The cross slide of an engraving stage needs a carriage between its guide blocks and the table. The datum is the middle of the ball nut's housing; heights are from the rail seats.

- Four guide blocks at ±36 along and ±55 across, 34 wide, tops at 28. Each has M4 threads 5 deep in a 26 mm square.
- Nut housing 44 long, 56 wide, top at 49, with M5 threads at ±16, ±22.
- The table's underside is at 60, with M6 screws at ±65, ±55 and 6 mm locating pins at 0, ±62.
- At one end of travel a motor housing, 60 wide and 58 high, comes to 48.6 from the datum. Its cover, 40 wide and 49 high, reaches 43. A buffer then lets the slide run on by 6.
- At the other end of travel the screw's end support, 60 wide and 48 high, comes to 33 from the datum. A buffer lets the slide run on by 6 there too.
- Load: 39 kg, centred 53 along and 40 across from the datum.
- 300 a year.

The height is given: blocks end at 28 and the table starts at 60, so the body is a 32 mm thick plate, 150 × 150 mm, milled from 6061-T6. The load is light. The worst guide block sees about 300 N, so accuracy and clearance shape the part.

A channel 64 mm wide clears the nut housing by 4 mm each side and leaves an 11 mm roof, which is bolted down on the nut housing's top at 49.

At the end of travel the motor housing would strike that roof. So the roof stops 37 mm from the datum, just where the cover arrives with the buffer squeezed: 43 - 6. The two arms beside the notch straddle the housing with 2 mm each side. At the other end the roof stays whole: the end support passes under it, inside the open channel, with 1 mm above and 2 mm each side.

A shoulder 3 mm high locates the blocks of one rail; the other rail's blocks find their own line. Block screws are sunk 6 mm so the table lies flat. Four M6 threads and two reamed holes take the table.

The part in CadQuery (millimetres):

```python
"""Saddle."""

import cadquery as cq

PITCH = {6: 1}
CLEAR = {4: 4.5, 5: 5.5}
HEAD = {4: 8, 5: 9.5}
DOWEL_D, DOWEL_L = 6, 20  # ISO 2338 m6 in H7, half in each piece

SCREW_H = 29
BLOCK_W = 34
BLOCK_H = 28
BLOCK_BOLTS = 13
NUT_BLOCK = (44, 56, 40)
CARRIAGE_TOP, CHANNEL_W, CHANNEL_TOP, BLOCK_SCREW_SUNK, DATUM_H = 60, 64, SCREW_H + NUT_BLOCK[2] / 2, 6, 3
GAUGE = 55
BLOCKS = (-36, 36)
CARRIAGE_HALF = 75
SADDLE_NOTCH = -37
NOTCH_R = 9


def carriage():
    """A plate on four blocks, with a channel over the nut and a shoulder for the blocks of one rail. Its origin is under the nut housing."""
    length = 2 * CARRIAGE_HALF
    shoulder_w = GAUGE - BLOCK_W / 2 - CHANNEL_W / 2
    plate = (
        cq.Workplane("XY", origin=(0, 0, BLOCK_H))
        .box(length, length, CARRIAGE_TOP - BLOCK_H, centered=(True, True, False))
    )
    shoulder = (
        cq.Workplane("XY", origin=(0, CHANNEL_W / 2, BLOCK_H - DATUM_H))
        .box(length, shoulder_w, DATUM_H, centered=(True, False, False))
    )
    channel = (
        cq.Workplane("XY", origin=(0, 0, BLOCK_H))
        .box(length, CHANNEL_W, CHANNEL_TOP - BLOCK_H, centered=(True, True, False))
    )
    block_bolts = [
        (x + dx, y + dy)
        for x in BLOCKS
        for y in (-GAUGE, GAUGE)
        for dx in (-BLOCK_BOLTS, BLOCK_BOLTS)
        for dy in (-BLOCK_BOLTS, BLOCK_BOLTS)
    ]
    return (
        plate.union(shoulder)
        .cut(channel)
        .faces(">Z").workplane(origin=(0, 0, CARRIAGE_TOP))
        .pushPoints(block_bolts)
        .cboreHole(CLEAR[4], HEAD[4], BLOCK_SCREW_SUNK)
        .faces(">Z").workplane(origin=(0, 0, CARRIAGE_TOP))
        .rarray(32, 44, 2, 2)
        .cboreHole(CLEAR[5], HEAD[5], 5.5)
    )


def carriage_notch(x):
    return (
        cq.Workplane("XY", origin=(x - CHANNEL_W, 0, CHANNEL_TOP))
        .box(2 * CHANNEL_W, CHANNEL_W, CARRIAGE_TOP - CHANNEL_TOP, centered=(True, True, False))
        .edges("|Z").fillet(NOTCH_R)
    )


result = (
    carriage()
    .cut(carriage_notch(SADDLE_NOTCH))  # clears the bearing cover when the buffer is squeezed
    # table bolts, M6
    .faces(">Z").workplane(origin=(0, 0, CARRIAGE_TOP))
    .rarray(130, 110, 2, 2)
    .cboreHole(6 - PITCH[6], 6, 13, depth=13 + 3 * PITCH[6])
    # table dowels
    .faces(">Z").workplane(origin=(0, 0, CARRIAGE_TOP))
    .pushPoints([(0, -62), (0, 62)])
    .cboreHole(DOWEL_D - 0.2, DOWEL_D, DOWEL_L / 2 + 1, depth=DOWEL_L / 2 + 3)
)
```
